This is the wheel centre for the driven wheels of a 700 g toy robot.

All positions are from the wheel's inner face:
- Tyre: soft, 30 mm wide, with a bead 2.8 mm wide at each edge. The beads measure 57.9 mm inside when free and should sit stretched by about 2%. They may not creep toward each other. Between them the tyre is hollow out to 61.5 mm diameter.
- Axle: a 4.8 mm cross with 1.8 mm arms, reaching to 29.7 mm. A joiner 7.4 mm across fills the first 13.8 mm.
- Torque 0.048 N m at stall; at worst the robot's whole 7 N on one wheel.
- Pushed on by hand, with a silver, open look from outside.
- 200,000 a year.

The joiner takes the inner 13.8 mm of the axle, so the hub starts at 14 mm and runs out to 28.6 mm. Its cross hole grips near the outer end.

The tyre seats are 59.2 mm across, which stretches the beads by 2.2%. Between them a band stands 0.5 mm proud and keeps them apart; at its crown it is 60.6 mm across, inside the tyre's hollow. The band slopes 1 degree to each side from the middle, where the mould parts.

Three swept spokes join hub and barrel. Each is a channel that opens inward, with a 1.6 mm face and sides of about 1.4 mm. That gives depth against side loads without thick sections, and shows a smooth face outside. I mould it in ABS, which takes paint well, and spray it silver. The cross hole is plugged for the spraying: it grips the axle with 0.02 mm a side, and a coat of about 0.02 mm on its walls would double that and make the wheel hard to push on.

CAD program (CadQuery, mm):

```python
"""Rim."""

import math
import cadquery as cq

CLUTCH = 0.02  # interference a side of every stud, pin and axle; the system's moulds hold 0.01
DRAFT = 0.6  # degrees on every deep wall
LEAN = math.tan(math.radians(DRAFT))
WHEEL_LEAN = math.tan(math.radians(1))  # on the wheels' large round walls
AXLE_D, AXLE_ARM, AXLE_LAND = 4.8, 1.8, 2.8  # land: what a long cross hole grips with on each side of the parting
TYRE_W = 30.0
RIM_R, RIM_WALL, RIM_BAND = 29.6, 1.4, 0.5
TYRE_BEAD = 2.8
SPOKES, SPOKE_Z, SPOKE_T, SPOKE_EDGE = 3, 26.0, 1.6, 3.0
SPOKE = [(1, -3.6), (31, -1), (26, 16), (-1, 3.8)]  # swept outline, from the hub out
HUB_D, HUB_Z = 8.4, 14.0


def turned(profile):
    """An outline of (radius, z) revolved about z."""
    return cq.Workplane("XZ").polyline(profile).close().revolve(360, (0, 0, 0), (0, 1, 0))


def cross(d, arm, z=0.0):
    r, a = d / 2, arm / 2
    tip = math.sqrt(r**2 - a**2)
    return (
        cq.Workplane("XY", origin=(0, 0, z))
        .moveTo(tip, -a)
        .threePointArc((r, 0), (tip, a))
        .lineTo(a, a)
        .lineTo(a, tip)
        .threePointArc((0, r), (-a, tip))
        .lineTo(-a, a)
        .lineTo(-tip, a)
        .threePointArc((-r, 0), (-tip, -a))
        .lineTo(-a, -a)
        .lineTo(-a, -tip)
        .threePointArc((0, -r), (a, -tip))
        .lineTo(a, -a)
        .close()
    )


def cross_hole(body, z0, z1, parting):
    """Grips a cross axle all round; a long one grips by its land at the parting, and opens by the draft beyond."""
    def section(z, wider=0.0):
        return cross(AXLE_D - 2 * CLUTCH + wider, AXLE_ARM - 2 * CLUTCH + wider, z)

    low, high = max(z0, parting - AXLE_LAND), min(z1, parting + AXLE_LAND)
    body = body.cut(section(low).extrude(high - low))
    for land, end in ((low, z0), (high, z1)):
        if land != end:
            wires = [section(land).val(), section(end, 2 * abs(end - land) * LEAN).val()]
            body = body.cut(cq.Workplane(obj=cq.Solid.makeLoft(wires, True)))
    return body


BAND_Z = TYRE_W / 2 - TYRE_BEAD  # the rim's raised band keeps the tyre's two beads apart
RIM_CROWN = RIM_R + RIM_BAND + BAND_Z * WHEEL_LEAN


def make_rim():
    """The open side lies on z = 0; three swept channel spokes carry the hub."""
    bore, face = RIM_R - RIM_WALL, SPOKE_Z + SPOKE_T
    waist = bore - SPOKE_Z * WHEEL_LEAN
    half = [(RIM_R, TYRE_W / 2), (RIM_R + 0.05, BAND_Z), (RIM_R + RIM_BAND, BAND_Z)]
    seat = [*half, (RIM_CROWN, 0), *((r, -z) for r, z in half[::-1])]

    channel = (
        cq.Workplane("XY")
        .polyline(SPOKE)
        .close()
        .offset2D(-RIM_WALL, "intersection")
        .extrude(SPOKE_Z, taper=DRAFT)
    )
    spoke = (
        cq.Workplane("XY", origin=(0, 0, SPOKE_Z))
        .polyline(SPOKE)
        .close()
        .extrude(SPOKE_T)
        .polyline(SPOKE)
        .close()
        .extrude(-SPOKE_Z, taper=DRAFT)
        .cut(channel)
        .intersect(turned([(HUB_D / 2 - 1, HUB_Z + 1), (HUB_D / 2 + 8, HUB_Z), (bore + 0.5, SPOKE_EDGE), (bore + 0.5, face), (HUB_D / 2 - 1, face)]))
    )

    rim = turned([(bore, 0), (waist, SPOKE_Z), (waist + 0.3, TYRE_W), *((r, z + TYRE_W / 2) for r, z in seat)])
    for i in range(SPOKES):
        rim = rim.union(spoke.rotate((0, 0, 0), (0, 0, 1), i * 360 / SPOKES))
    rim = rim.union(turned([(0, HUB_Z), (HUB_D / 2, HUB_Z), (HUB_D / 2 + 0.25, SPOKE_Z + 0.5), (HUB_D / 2, face + 1), (0, face + 1)]))
    return cross_hole(rim, HUB_Z, TYRE_W, SPOKE_Z)


result = make_rim()
```
